- The body of a robot vacuum cleaner's main roller, which carries three rubber blades and three bristle strips, alternating every 60 degrees.
- Each strip has the same foot: 4 mm wide at radius 7.5 mm, narrowing to 2 mm at radius 9.6, then 2 mm wide outward. Strips are slid in from one end.
- Strip tips run at radius 18.5 mm and need at least 6.5 mm of free height to bend.
- End caps with discs stand 128 mm apart. Each has a hexagon plug, 8 mm long, which drives or carries the core. It is 9.06 mm across flats over the 3 mm next to the disc, and tapers from 9 mm to 8.9 mm beyond.
- About 1,050 rpm; 0.12 N m when jammed.
- Hair, grit and damp dust.
- One per robot, 60,000 a year.

The feet of the strips keep the same section from end to end, and the plugs need only a straight hole, so I extrude this piece in ABS and saw it to 128 mm. Moulding would need draft: 0.6 degrees over 128 mm is 1.3 mm a side, and the strips would sit loose at one end.

The outside diameter is 22 mm. That leaves the strips 7.5 mm to bend and still closes over the shoulders of their feet. The six grooves follow the feet with 0.15 mm of clearance a side, and the narrow neck holds the strips against the spin. An extrusion's widths vary by about 0.1 mm either way. That can take up all of a clearance of 0.05 mm a side, and then the strips don't slide in by hand. With 0.15 mm, a groove 0.1 mm too narrow still leaves them 0.2 mm in width when they lie on its bottom. Lifted 0.15 mm off it, their widest corners keep about 0.07 mm, because the flanks slant.

A 9 mm hexagon runs right through and takes the plugs of both caps, which are pressed in. Their 0.06 mm of press isn't sure: a hexagon 0.1 mm too wide leaves them loose, and a cap can drop off when the roller is taken out. So I ask the caps' designer for plugs 8.8 mm across flats, with a crush rib 0.2 mm high along each flat. That is 9.2 mm over the ribs, which then bite by 0.1 mm in a hexagon of 9.1 mm and by 0.3 mm in one of 8.9 mm. The hexagon stays as it is. I turn the grooves so that they lie over its flats, not its corners. About 2.85 mm of wall then remains under each groove.

The model, in CadQuery:

```python
"""Roller core."""

from math import sqrt
import cadquery as cq

ROLLER_LEFT = -76.5
ROLLER_RIGHT = 55.5
CORE_D = 22
CORE_HEX = 9
CAP_T = 2
BLADES = 3


def dovetail(grow=0):
    return [
        (7.5 - grow, -2 - grow),
        (7.5 - grow, 2 + grow),
        (9.6, 1 + grow),
        (CORE_D / 2 + 0.5, 1 + grow),
        (CORE_D / 2 + 0.5, -1 - grow),
        (9.6, -1 - grow),
    ]


CORE_FROM, CORE_TO = ROLLER_LEFT + CAP_T, ROLLER_RIGHT - CAP_T

core = (
    cq.Workplane("XY", origin=(0, 0, CORE_FROM))
    .circle(CORE_D / 2)
    .polygon(6, 2 * CORE_HEX / sqrt(3))
    .extrude(CORE_TO - CORE_FROM)
)

slot = (
    cq.Workplane("XY", origin=(0, 0, CORE_FROM))
    .polyline(dovetail(0.15))  # an extrusion's widths vary by 0.1
    .close()
    .extrude(CORE_TO - CORE_FROM)
)
for k in range(2 * BLADES):
    core = core.cut(slot.rotate((0, 0, 0), (0, 0, 1), 180 / BLADES * k + 30))

result = core
```
